- Where the arms of a camera dolly meet, M6 bolts clamp a plate above and a dish below onto hollow arms. This part keeps the bolts from crushing them.
- Arm: 30 mm high outside, with 3 mm walls, in aluminium 6063-T6. The upper wall may be opened to 12 mm at each bolt; the lower wall has a 6.6 mm hole.
- The plate rests on the arm's top face.
- Bolt tension: 6 kN.
- Indoor use, hidden once assembled.
- Six per dolly, 900 a year.

The bolt's 6 kN must run from the plate to the lower wall without bending the upper one. A tube that passes through the upper wall and stands on the lower one does this. Its length is 30 − 3 = 27 mm, which brings its end level with the arm's top face, so the plate seats on both.

The bore is 6.6 mm for the M6 bolt. With 10 mm outside and 0.3 mm chamfers, each end bears on a ring from 6.6 to 9.4 mm, or 35 mm². That gives 6,000 / 35 = 170 MPa, which 6061-T6 carries below its yield of about 275 MPa. The arm's lower wall bears the same pressure and is softer: 6063-T6 yields at about 215 MPa, so it holds too, but it sets the margin, 215 / 170 = 1.26. A larger tube would lower the pressure, but take more out of the arm's upper wall.

It is turned from bar: drilled, faced to length and chamfered. The length is the one size that matters.

CAD program (OpenSCAD, mm):

```openscad
// Hub spacer.

$fn = 96;

CLEAR_6 = 6.6;
BEAM = [40, 30];
BEAM_WALL = 3;
SPACER_D = 10;                      // the hub bolts clamp through these, not through the hollow arms
CHAMFER = 0.3;
EPS = 0.01;

module hub_spacer() {
    length = BEAM[1] - BEAM_WALL;
    difference() {
        union() {
            cylinder(h = CHAMFER, r1 = SPACER_D / 2 - CHAMFER, r2 = SPACER_D / 2);
            translate([0, 0, CHAMFER])
                cylinder(h = length - 2 * CHAMFER, d = SPACER_D);
            translate([0, 0, length - CHAMFER])
                cylinder(h = CHAMFER, r1 = SPACER_D / 2, r2 = SPACER_D / 2 - CHAMFER);
        }
        translate([0, 0, -EPS])
            cylinder(h = length + 2 * EPS, d = CLEAR_6);
    }
}

hub_spacer();
```
